- Locates a drone's removable wing panel on the centre wing, and gives a spring latch something to lock. A separate tube takes the bending.
- Distances run from the joint face.
- Panel side: a nylon bore of 6.3 mm, 20 mm deep. The pin stays in this side for good.
- Centre side: a 3 mm rib with a 6.6 mm hole, then an aluminium block bored 6.1 mm. The bore ends 27 mm in.
- The latch has a 3 mm plunger that comes down square to the pin, 16 mm in. It reaches 4.5 mm below the pin's upper side.
- About 60 N across the pin from wing twist, little along it.
- Joined and parted by hand in the field, often wet, for years.
- 240 a year.

Wet handling and endless sliding in an aluminium bore call for a hard-wearing pin that doesn't rust. I turn it from 316 stainless and passivate it. At 6 mm it fits the 6.1 mm bore with 0.1 mm of play, and 60 N is only 2 MPa of shear.

It is 43 mm long: 19 mm glued into the nylon and 24 mm sliding through the rib into the block, which leaves 3 mm before the bottom. The last 2 mm taper to 4 mm, so the pin finds its hole when the panel is offered up by hand.

Glue holds poorly on smooth steel, so two grooves, 2 mm wide and 0.5 mm deep, key the bonded end. The latch needs a 3.2 mm cross hole 16 mm from the joint. It goes right through, which is simpler to drill and leaves no pocket for dirt. Gluing the pin while the panel is latched in place takes up the tolerances of both sides across the pin. Along it, the 19 mm glued end leaves 1 mm at the bottom of the 20 mm bore. A 20 mm end would touch the bottom, so a slightly shallow bore or trapped glue would hold the panel off the joint.

The part in FreeCAD (millimetres):

```python
"""Wing pin. Bonded in the panel's nylon bore with the wing joined and latched; the latch's plunger goes 4.5 into its cross hole."""

import FreeCAD as App
import Part
from FreeCAD import Vector

WING_JOINT = 768
PIN_D = 6
PIN_REACH = 24
PIN_SHANK = 19  # leaves 1 at the bottom of the panel's bore
PIN_GROOVES = (-16, -11)
LATCH_X = 752


def turned(*profile):
    """Revolves a profile of (diameter, z) about Z."""
    points = [Vector(d / 2, 0, z) for d, z in profile]
    half = Part.Face(Part.makePolygon(points + points[:1]))
    return half.revolve(Vector(0, 0, 0), Vector(0, 0, 1), 360)


d, latch = PIN_D, WING_JOINT - LATCH_X
grooves = [corner for z in PIN_GROOVES for corner in ((d, z), (d - 1, z), (d - 1, z + 2), (d, z + 2))]  # they key the glue
pin = turned((0, -PIN_SHANK), (d, -PIN_SHANK), *grooves, (d, PIN_REACH - 2), (4, PIN_REACH), (0, PIN_REACH))
bore = Part.makeCylinder(3.2 / 2, 2 * d, Vector(0, -d, latch), Vector(0, 1, 0))

result = pin.cut(bore)
Part.show(result)
```
